Two ends of an oil hose, one at a pump and one at a hand gun, need the same connector.

- Port: G1/2 female, at least 14 mm deep, with a flat face of 29 mm or more.
- Seal: a bonded washer on that face, 21.5 × 28.6 × 2 mm, which must be centred and clamped on its steel ring.
- Hose: 13 mm bore, 21 mm outside, braided rubber.
- Ferrule: 38 mm long, 24 mm outside once crimped. Its 2 mm end lip has a 13.5 mm bore and must rest on a shoulder.
- Oil: 8.7 L/min, up to 15 bar.
- The hose gets tugged; allow 400 N on top of the pressure.
- Outdoors at times, with oil splashes.
- Fitted with an ordinary spanner.
- 2,000 a year.

Turned in one piece from 27 mm brass hexagon, it needs no plating. The stud is 14 mm long. Under the hexagon a round collar of 26.8 mm clamps the washer evenly, which a hexagon's corners wouldn't, and a 1.5 mm land centres it.

Next comes a 20 mm neck, 8 mm long, whose end is the ferrule's shoulder. The tail is 13.4 mm in diameter, so it fills the hose and passes the ferrule's lip. It is 34 mm long, tapers at the end for pushing the hose on, and has four grooves, 3 mm wide and 0.5 mm deep, for the rubber to be crimped into.

A 10 mm bore keeps the oil at 1.8 m/s and leaves 1.2 mm of wall under the grooves. Pressure pulls with 1.5 N/mm² × 133 mm² = 200 N. With the tug that is 600 N on 42 mm², or 14 MPa.

CAD program (OpenSCAD, mm):

```openscad
// Delivery union.

$fn = 96;
eps = 0.01;

G12 = [20.96, 1.814, 19.15];
STUD_LAND = 1.5;
STUD_START = 4;
G12_FLATS = 27;
STUD_COLLAR = 4.5;
DELIVERY = [13, 21, 24, 38];
UNION_THREAD = 14;
UNION_HEX = 12;
UNION_NECK = 8;
TAIL_WALL = 1.5;

// A half section of [radius, z] points, revolved about Z.
module turned(points) {
    rotate_extrude() polygon(points);
}

module ring(bore, d, z0, z1) {
    turned([[bore / 2, z0], [d / 2, z0], [d / 2, z1], [bore / 2, z1]]);
}

// A hexagon with its corners chamfered at both ends.
module hexagon(flats, z0, z1) {
    r = flats / 2 - 0.1;
    c = flats / 16;
    intersection() {
        translate([0, 0, z0])
            cylinder(h = z1 - z0, d = flats / cos(30), $fn = 6);
        turned([
            [0, z0], [r, z0],
            [r + 2 * c, z0 + 1.2 * c], [r + 2 * c, z1 - 1.2 * c],
            [r, z1], [0, z1]
        ]);
    }
}

// A male thread under z = 0, with its chamfer, relief groove and land.
module stud(thread, length) {
    r = thread[0] / 2;
    root = r - 0.7 * thread[1];
    turned([
        [0, 0], [0, -length], [root, -length], [r, r - root - length],
        [r, -STUD_START], [root, -STUD_START],
        [root, -STUD_LAND], [r, -STUD_LAND], [r, 0]
    ]);
}

// A stud under z = 0; its collar and hexagon above.
module stud_end(thread, flats, height) {
    stud(thread, UNION_THREAD);
    ring(0, flats - 0.2, 0, STUD_COLLAR);
    hexagon(flats, STUD_COLLAR, height);
}

// The grooved tail that a hose is crimped on, from z up.
module barb(hose, z) {
    r = hose[0] / 2 + 0.2;
    end = z + hose[3] - 4;
    difference() {
        turned([[0, z], [r, z], [r, end - 2], [r - 0.7, end], [0, end]]);
        for (k = [1 : floor(hose[3] / 9)])
            ring(2 * r - 1, 2 * r + 1, z + 6 * k, z + 6 * k + 3);
    }
}

thread = G12;
flats = G12_FLATS;
hose = DELIVERY;

difference() {
    union() {
        stud_end(thread, flats, UNION_HEX);
        ring(0, hose[1] - 1, UNION_HEX, UNION_HEX + UNION_NECK);
        barb(hose, UNION_HEX + UNION_NECK);
    }
    translate([0, 0, -UNION_THREAD - eps])
        cylinder(h = UNION_THREAD + UNION_HEX + UNION_NECK + hose[3], d = hose[0] - 2 * TAIL_WALL);
}
```
